- Carries a robot's index finger in a ball bearing, so that the finger can spread sideways by 30° in all.
- Datum: the flat back of the finger's bracket, z = 0. It has M2 threads at x = ±6, and holes for 2 mm dowels at x = ±5.8, 3.3 mm below the axis.
- Bearing 6803, 17 × 26 × 5 mm, from z = 0.91 to 5.91. The inner ring is 20 mm across. In front of the outer ring stands a fixed lip with a 24 mm hole.
- Behind the bearing a lever with a 19 mm disc turns the finger. The same screws and dowels pass through it.
- The inner ring must be clamped without play.
- Torque from lever to bracket: 1.2 N m at peak.
- One per hand, 200 a year.

The axle has to fill the bearing, clamp its inner ring and pass the torque on, all within 6 mm.

I turn it from 7075. A flange 20 mm across and 0.91 mm thick lies on the bracket, fits through the fixed lip and touches only the inner ring. The seat is 17.005 mm, a light press in the ring. The axle ends at 5.81 mm, 0.1 mm short of the bearing's back face. The lever therefore bears on the ring and not on the axle, and two M2 screws clamp the ring between lever and flange.

The screws only clamp. Two pressed dowels, 11.6 mm apart, take the torque: 1.2 / 0.0116 = 103 N each, or 33 MPa in shear. Their holes are 1.98 mm, with a lead-in on the bracket's side.

CAD program (CadQuery, mm):

```python
"""Pivot axle. Its flange lies on the back of the index's bracket, z = 0; y points down. It ends short of the lever, so that the screws clamp the bearing's inner ring between the two."""

import cadquery as cq

FREE_HOLE = {1.6: 1.8, 2: 2.2, 2.2: 2.4, 3: 3.4, 4: 4.5}
LEAD_IN = 0.3
PIN_D = 2
PRESS = 0.02
BRACKET_SCREW_X = 6
PIVOT_W = 5
PIVOT_AXLE = 17.005
AXLE_FLANGE_T, AXLE_FLANGE_D, AXLE_SHORT = 0.91, 20, 0.1
AXLE_PINS = ((-5.8, 3.3), (5.8, 3.3))


def sink(points, d, to_d):
    """90 degree countersinks or lead-ins, upwards from z = 0."""
    return cq.Workplane("XY").pushPoints(points).circle(d / 2).extrude((d - to_d) / 2, taper=45)


axle = (
    cq.Workplane("XY")
    .circle(AXLE_FLANGE_D / 2)
    .extrude(AXLE_FLANGE_T)
    .faces(">Z")
    .workplane()
    .circle(PIVOT_AXLE / 2)
    .extrude(PIVOT_W - AXLE_SHORT)
    .faces(">Z")
    .edges()
    .chamfer(LEAD_IN)
    .faces(">Z")
    .workplane(origin=(0, 0, 0))
    .pushPoints([(way * BRACKET_SCREW_X, 0) for way in (1, -1)])
    .hole(FREE_HOLE[2])
    .faces(">Z")
    .workplane(origin=(0, 0, 0))
    .pushPoints(AXLE_PINS)
    .hole(PIN_D - PRESS)
    .cut(sink(AXLE_PINS, PIN_D + 2 * LEAD_IN, PIN_D - 0.2))
)

result = axle
```
